At the front of the robot's wrist a bearing carries the turning tool flange. One piece must hold the bearing's outer ring and carry the seal in front of it.

Datum: the housing's front face, distances forward. The housing is 130 mm across, with six M5 threads, 12 mm deep, on a 116 mm circle. The bearing's outer ring, 100 mm outside and 83 mm inside, stands out by 10 mm. The flange is 80 mm across up to 12 mm, then 85 mm; there runs a bought lip seal, 85 × 100 × 9. From 29 mm a torch holder, 88 mm across, turns with the flange.

Allow for 92 N·m of tilt on the flange. Fitters set the flange's zero by eye against this piece: a mark on the flange then stands midway between two of the threads. Spatter hits it directly. 300 a year.

The ring must be clamped, and the housing's face must not take the screws' force first. So the bearing's recess is 9.9 mm deep for a ring that stands out by 10 mm. A gap of 0.1 mm stays at the housing, and all the clamping goes into the bearing.

The cap is turned from hollow bar in aluminium 6061-T6, with the bearing's seat and its face cut in one chucking. Outside it is 130 mm, like the housing.

A shoulder of 88 mm bore, 5 mm thick, presses on the ring and clears the 85 mm flange by 1.5 mm. In front, a 100 mm bore, 10 mm deep, takes the seal. The cap ends at 25 mm, 4 mm behind the torch holder.

Six M5 screws hold it. Tilt loads the worst with 4 × 92 / (6 × 0.116) = 0.53 kN. A milled line on the front face marks zero.

CAD program (build123d, mm):

```python
"""Bearing cap. z points forward along the flange's axis; the housing's front face, the datum, is at z = 83."""

import math
from collections import namedtuple
from build123d import *

Holes = namedtuple("Holes", "face spots kind size depth sink", defaults=(0,))
X, Y, Z = Vector(1, 0, 0), Vector(0, 1, 0), Vector(0, 0, 1)


def face(origin, normal, x_dir=None):
    return Plane(origin, x_dir or (Y if abs(Vector(normal).X) > 0.99 else X), normal)


def level(z, x=0, y=0):
    return face((x, y, z), Z)


def polar(r, angle):
    return r * math.cos(math.radians(angle)), r * math.sin(math.radians(angle))


def circle(d, count, start=0):
    return [polar(d / 2, start + 360 * k / count) for k in range(count)]


EDGE = 0.4
NIP = 0.1
PITCH = {3: 0.5, 4: 0.7, 5: 0.8, 6: 1, 8: 1.25, 10: 1.5, 12: 1.75, 14: 2, 16: 2, 20: 1.5, 32: 1.5, 40: 1.5}  # M20 to M40: gland threads, EN 60423
CLEAR = {3: 3.4, 4: 4.5, 5: 5.5, 6: 6.6, 8: 9, 10: 11, 12: 13.5, 14: 15.5, 16: 18}
SINK = {3: 6.5, 4: 8, 5: 10, 6: 11, 8: 15, 16: 34}
COUNTERSINK = 2.24
WRIST_R = 65
WRIST_FRONT = 83
CAP_FRONT = 108
J6_BEARING_X = 80
J6_BEARING = (70, 100, 13)
WRIST_FACE = face((WRIST_FRONT, 0, 0), X, Z)
WRIST_CAP_TAPS = Holes(WRIST_FACE, circle(116, 6, 30), "tap", 5, 12)


def figure(corners):
    """A closed outline through (x, y) corners; a third number rounds that corner."""
    with BuildSketch() as sketch:
        with BuildLine():
            Polyline([c[:2] for c in corners], close=True)
        make_face()
        for x, y, r in (c for c in corners if len(c) > 2):
            fillet(sketch.vertices().sort_by_distance((x, y, 0))[0], r)
    return upward(sketch.face())


def upward(outline):
    return outline if outline.normal_at().Z > 0 else -outline


def slot(long, wide, x=0):
    with BuildSketch() as sketch:
        with Locations((x, 0)):
            SlotOverall(long, wide)
    return sketch.face()


def pad(outline, plane, high, taper=0, edge=0, mode=Mode.ADD):
    """Extrudes an outline from a plane, with draft, and rounds its far edge."""
    with BuildPart() as part:
        extrude(plane * outline, high, taper=taper)
        if edge:
            fillet(part.faces().sort_by(Axis(plane.origin, plane.z_dir))[-1].outer_wire().edges(), edge)
    return add(part.part, mode=mode)


def pocket(outline, plane, high, taper=0, edge=0):
    return pad(outline, plane, high, taper, edge, Mode.SUBTRACT)


def turned(profile, plane=Plane.XY, mode=Mode.ADD):
    """Revolves (radius, height) corners about the plane's normal."""
    return revolve(plane.location * (Plane.XZ * figure(profile)), Axis(plane.origin, plane.z_dir), mode=mode)


def drill_size(h):
    return CLEAR[h.size] if h.kind in ("clear", "countersunk") else h.size - PITCH[h.size] if "tap" in h.kind else h.size


def drill_depth(h):
    return h.depth + (2 * PITCH[h.size] if h.kind == "tap" else 0)


def drill(*patterns):
    """Holes; threads are plain, at the major diameter."""
    holes = []
    for h in patterns:
        r, deep = drill_size(h) / 2, drill_depth(h)
        wide = h.size / 2 if "tap" in h.kind else r
        mouth = [(SINK[h.size] / 2, 1), (SINK[h.size] / 2, -h.sink), (wide, -h.sink)] if h.sink else [(wide, 1)]
        if h.kind == "countersunk":
            head = COUNTERSINK * h.size / 2
            mouth = [(head, 1), (head, 0), (r, r - head)]
        core = [(r, -h.depth), (r, -deep)] if h.kind == "tap" else []
        point = r * math.tan(math.radians(30 if h.kind == "ream" else 20)) * (h.kind in ("tap", "drill", "ream"))
        with BuildPart() as tool:
            turned([(0, 1), *mouth, (wide, -h.depth), *core, (0, -deep - point)])
        holes += [place * tool.solid() for place in seats(h)]
    add(holes, mode=Mode.SUBTRACT)


def seats(h, rise=0):
    """The places of a pattern's screws, so far above its face."""
    return [h.face.location * Pos(x, y, rise) for x, y in h.spots]


def mate(h, top, depth=None, sink=0):
    """Clearance holes for a pattern, in a piece that stands on the pattern's face."""
    return Holes(level(top), h.spots, "clear", h.size, depth or top, sink)


def stepped(start, *steps, inside=False):
    """Corners of a stepped diameter: (diameter, to) from the start upward, with every edge broken."""
    corners, sign = [], -1 if inside else 1
    for k, (d, to) in enumerate(steps):
        r, before, after = d / 2, steps[k - 1][0] if k else None, steps[k + 1][0] if k + 1 < len(steps) else None
        corners += [(r - sign * EDGE, start), (r, start + EDGE)] if before is None or sign * (d - before) > 3 * EDGE else [(r, start)]
        corners += [(r, to - EDGE), (r - sign * EDGE, to)] if after is None or sign * (d - after) > 3 * EDGE else [(r, to)]
        start = to
    return corners


def section(start, outside, inside=()):
    """A turned piece's outside and bore."""
    return stepped(start, *outside), stepped(start, *inside, inside=True)


def lathe(shape):
    outside, inside = shape
    turned(outside + (inside or [(0, outside[0][1]), (0, outside[-1][1])])[::-1])


BEARING_FRONT = J6_BEARING_X + J6_BEARING[2]
J6_MARK = 1.5  # width of the zero marks on flange and bearing cap
FRONT_SEAL_X = CAP_FRONT - 10
BEARING_CAP_SHAPE = section(WRIST_FRONT + NIP, [(2 * WRIST_R, CAP_FRONT)], [(J6_BEARING[1], BEARING_FRONT), (88, FRONT_SEAL_X), (100, CAP_FRONT)])
CAP_MARK, CAP_MARK_LONG = face((-57.5, 0, CAP_FRONT - 0.5), Z), 10
BEARING_CAP_HOLES = mate(WRIST_CAP_TAPS, CAP_FRONT, CAP_FRONT - WRIST_FRONT)

with BuildPart() as part:
    lathe(BEARING_CAP_SHAPE)
    drill(BEARING_CAP_HOLES)
    pocket(slot(CAP_MARK_LONG + J6_MARK, J6_MARK), CAP_MARK, 1)

result = part.part
```
